- Earths a plug-in switch case to its bus duct before any live contact is made, and keeps the bond while the plug hangs there.
- Datum: the case's back plane, and the underside of the steel guide above the duct.
- Guide: 75 mm wide, reaching 122 mm behind the back plane. Its foot faces the duct 4 mm behind that plane, with two M6 screws 28 mm apart, 13 mm below the underside. A 6 mm hole through the guide lies 112 mm behind the plane.
- Duct: the bare edge of its 3 mm flange slides in 1 mm below the guide, or 2 mm if the plug sits high. Home, the duct's face is 24 mm behind the back plane, and hooks hold the plug's height to 0.2 mm.
- Live stab tips reach 84 mm behind the back plane.
- A channel's side lies 21 mm below the underside.
- Indoors, 40 °C; plugged and unplugged for years. 400 a year.

Earth must touch first, so the contact is a long bow under the guide. The duct's edge meets it about 110 mm behind the back plane, 26 mm before the stab tips. If the plug sits 1 mm high, that is still 15 mm.

The strip is 0.8 mm phosphor bronze, which conducts and springs, laser-cut, bent on a press brake, with the short tongue turned up in a small fixture, and tinned. At 400 a year no costlier tooling pays. It is 50 mm wide and bows down 4.5 mm, so the passing edge presses it 4.3 mm. Over a 98 mm span with free ends that is 6 x 110,000 x 0.8 x 4.3 / 98² = 236 MPa. With the screwed end held stiff it is about 400, which calls for spring-hard strip. With the duct home, the slope near the root still stands about 1 mm into the edge's path and is bent more sharply there; whether it keeps its shape is to be tested.

The far end narrows to a 3 mm tongue turned up into the guide's hole. The edge cannot catch it there, and it can slide as the bow flattens. The foot stops 1 mm above the channel.

The model, in FreeCAD:

```python
"""Earth spring. Its bow wipes the duct's bare earthing edge long before the stabs meet the bars. Its tongue lies in the guide's hole, as a lead-in.
y = 0 is the case's back plane, with the duct toward -y. z = 0 lies 119 mm below the guide's underside."""

import math

import FreeCAD as App
import Part
from FreeCAD import Vector

PLATE_T = 2
GUIDE_Z = 119
GUIDE_REACH = 122
GUIDE_HOLE_Y = -112
BOND_W, BOND_T, BOND_RISE, BOND_Z, BOND_SCREW_X = 50, 0.8, 4.5, 106, (-14, 14)  # the earth spring under the upper guide


def folded(points, lo, hi, t, r):
    """Bent sheet from lo to hi along X. The (y, z) points follow one face; the metal lies to their left."""
    near = [Vector(lo, y, z) for y, z in points]
    left = [Vector(0, a.z - b.z, b.y - a.y).normalize() for a, b in zip(near, near[1:])]
    far = [p + (m + n) * (t / (1 + m.dot(n))) for p, m, n in zip(near, left[:1] + left, left + left[-1:])]

    # Bend radii on the two faces; the ends stay sharp
    near_r, far_r = [0], [0]
    for m, n in zip(left, left[1:]):
        turns_left = m.cross(n).x > 0
        near_r.append(r + t if turns_left else r)
        far_r.append(r if turns_left else r + t)
    near_r.append(0)
    far_r.append(0)

    corners = near + far[::-1]
    radii = near_r + far_r[::-1]
    edges = []
    last = far[0]
    for i, (p, radius) in enumerate(zip(corners, radii)):
        if radius == 0:
            edges.append(Part.LineSegment(last, p).toShape())
            last = p
            continue
        u = (corners[i - 1] - p).normalize()
        v = (corners[i + 1] - p).normalize()
        angle = u.getAngle(v) / 2
        start = p + u * (radius / math.tan(angle))
        end = p + v * (radius / math.tan(angle))
        middle = p + (u + v).normalize() * (radius / math.sin(angle) - radius)
        edges.append(Part.LineSegment(last, start).toShape())
        edges.append(Part.Arc(start, middle, end).toShape())
        last = end
    return Part.Face(Part.Wire(edges)).extrude(Vector(hi - lo, 0, 0))


root, half = -2 * PLATE_T, BOND_W / 2
piece = folded([(root, BOND_Z - 7), (root, GUIDE_Z), (-12, GUIDE_Z), (-62, GUIDE_Z - BOND_RISE), (GUIDE_HOLE_Y + 2, GUIDE_Z - 0.2),
                (GUIDE_HOLE_Y - 1, GUIDE_Z + PLATE_T)], -half, half, BOND_T, 2.5)

# Plan outline, narrowing to the tongue
side = [(half + 1, 0), (half + 1, -80), (1.5, GUIDE_HOLE_Y + 6), (1.5, -GUIDE_REACH)]
plan = [Vector(x, y, 0) for x, y in side] + [Vector(-x, y, 0) for x, y in side[::-1]]
outline = Part.Face(Part.makePolygon(plan + plan[:1]))
piece = piece.common(outline.extrude(Vector(0, 0, 2 * GUIDE_Z)))

# Screw holes through the root
for x in BOND_SCREW_X:
    piece = piece.cut(Part.makeCylinder(6.6 / 2, BOND_T + 2, Vector(x, root + 1, BOND_Z), Vector(0, -1, 0)))

result = piece
Part.show(result)
```
